A rotary table's worm sits 6 mm off centre in a round steel sleeve, 61.96 mm across. Turning the sleeve throws the worm out of mesh, and a clamp has to hold it while the table is in use. The clamp is two jaws in a bore beside the sleeve, drawn together by an M8 cap screw. You design the upper jaw.

The sleeve's axis is level, and heights are from it. The 24 mm bore stands upright, its axis 36 mm to the side, so it cuts into the sleeve's tunnel. It opens 60 mm up, and the screw's head must stay below that. The lower jaw is tapped M8 and fills the bore from 3 to 24 mm below the axis.

At worst the teeth push the worm away with 2.8 kN × tan 20° = 1.0 kN. At a 5.6 mm lever this tries to turn the sleeve with 5.7 N·m. Oily, with some coolant at the mouth. 40 a year.

Clamping must not bruise a sleeve that has to turn again, so the jaw carries a saddle bored to the sleeve's own diameter. It presses over an area, from 3 to about 19.5 mm above the axis.

There the sleeve's surface is steep, and the jaw acts as a wedge. Each 1 kN of screw pull presses a jaw on with about 2 kN. Two jaws then hold 2 × 0.12 × 2 kN × 31 mm = 15 N·m, against the 5.7 needed.

The jaw is turned from C45 bar to 23.9 mm, so it slides in the 24 mm bore. It begins 3 mm above the axis, which leaves 6 mm between the jaws to close up. It ends at 47 mm. A 70 mm screw then uses 20 mm of the lower jaw's thread, and its head stays 5 mm below the mouth.

The screw hole is 8.5 mm. Only 0.9 mm of wall is left beside the saddle, so it can't grow. The jaw is tumbled and blackened.

The model, in CadQuery:

```python
"""Sleeve cotter."""

import math
import cadquery as cq


def lead_angle(module, worm_d, starts=1):
    return math.degrees(math.asin(module * starts / worm_d))


def pitch_radius(module, teeth, helix):
    return module * teeth / 2 / math.cos(math.radians(helix))


RUN = 0.04  # running play, off the shaft
CLOSE = {8: 8.5, 10: 10.5, 12: 12.5}
COTTER_AT = (137, -235.5)
COTTER_D, COTTER_ENDS, COTTER_GAP = 24, (24, 47), 3
WHEEL_TEETH = 120  # one turn of the worm moves the table three degrees
WHEEL_M = 3
WHEEL_SHIFT = -0.7
WORM_D = 38
WHEEL_HELIX = lead_angle(WHEEL_M, WORM_D)
WHEEL_R = pitch_radius(WHEEL_M, WHEEL_TEETH, WHEEL_HELIX) + WHEEL_SHIFT * WHEEL_M
THROW = 6
THROW_ANGLE = 70
THROW_Y = THROW * math.cos(math.radians(THROW_ANGLE))
SLEEVE_Y = -WHEEL_R - WORM_D / 2 - THROW_Y
SLEEVE_D = 62


def ring(outer, inner, z0, z1, edge=0.5):
    """A turned ring or, with no bore, a rod; its outer edges are broken."""
    r = outer / 2
    return (
        cq.Workplane("XZ")
        .polyline([(inner / 2, z0), (r - edge, z0), (r, z0 + edge), (r, z1 - edge), (r - edge, z1), (inner / 2, z1)])
        .close()
        .revolve(360, (0, 0), (0, 1))
    )


d = COTTER_D
bore = CLOSE[8]
z0 = COTTER_GAP
z1 = COTTER_ENDS[1]
shaft_d = SLEEVE_D
shaft_at = SLEEVE_Y - COTTER_AT[1]

shaft = cq.Workplane("XZ").center(shaft_at, 0).circle((shaft_d - RUN) / 2).extrude(d / 2, both=True)
jaw = ring(d - 0.1, bore, z0, z1).cut(shaft)

result = jaw
```
